A robot arm stands on a round steel plate that comes up through the top of its sheet-metal cabinet. The arm makes the plate sway slightly, and the cabinet must not be loaded by it, so the two don't touch. This part has to keep dust and splashes out of the gap.

- Plate: 340 diameter, 20 thick, edges chamfered by 1; its top is 10 above the cabinet's.
- Cabinet top: 2 mm sheet with a hole of 344, nominally concentric.
- The cabinet is lowered over the plate from above, and may end up 1 off centre; the arm's sway adds up to 0.9.
- The seal is fixed to the cabinet, out of sight, and should not hang below the plate.
- IP54, indoors; one for each machine, 300 a year.

A soft ring glued under the sheet, gripping the plate's rim, closes the gap without tying the two together. Foam gives way to the arm's sway and to the cabinet coming down over it.

The bore is 333.6, so the ring is squeezed by 3.2 mm all round. That figure starts from the 1.9 mm by which plate and cabinet may be off centre in all: on the wide side 1.3 mm of squeeze is still left. With a squeeze under 1.9 mm a gap could open there.

That 1.3 mm is for the ring itself: for cutting, placing and set. A squeeze of 2.2 would leave only 0.3 mm on the wide side. Thick foam is not cut and glued by hand to within 0.3 mm, and it takes a set in time: a ring that sits 0.5 off centre would already leave a gap of 0.2 mm there.

The ring is 12 wide, 357.6 outside, so the nominal squeeze takes just over a quarter of it. Outside the 344 hole, 6.8 mm of its face remains for the glue, where a width of 8 would leave 2.8; it still needs care in placing. It is 8 thick and fills the height from the sheet's underside to the plate's lower edge. The shape is a plain flat ring, die cut from closed-cell foam sheet; open cells would soak up the splashes and pass them on.

The part in build123d (millimetres):

```python
"""Pedestal seal."""

from types import SimpleNamespace as Sizes
from build123d import *

TOP_PLATE = 340
PEDESTAL_SEAL = Sizes(wide=12, squeeze=3.2, t=8)  # squeeze: 1.9 for plate and cabinet off centre, 1.3 for the ring's cutting, placing and set


def section(points):
    """A half section for turning, from corners (radius, z) or (radius, z, chamfer)."""
    corners = []
    for before, here, after in zip(points[-1:] + points, points, points[1:] + points[:1]):
        at = Vector(here[0], 0, here[1])
        if len(here) > 2 and here[2]:
            corners += [at + (Vector(p[0], 0, p[1]) - at).normalized() * here[2] for p in (before, after)]
        else:
            corners.append(at)
    return Face(Wire.make_polygon(corners))


def sleeve(od, bore, z0, z1, edge=0):
    """The half section of a plain ring."""
    inner = edge if bore else 0
    return section([(bore / 2, z0, inner), (od / 2, z0, edge), (od / 2, z1, edge), (bore / 2, z1, inner)])


bore = TOP_PLATE - 2 * PEDESTAL_SEAL.squeeze
with BuildPart() as seal:
    revolve(sleeve(bore + 2 * PEDESTAL_SEAL.wide, bore, 0, PEDESTAL_SEAL.t), Axis.Z)

result = seal.part
```
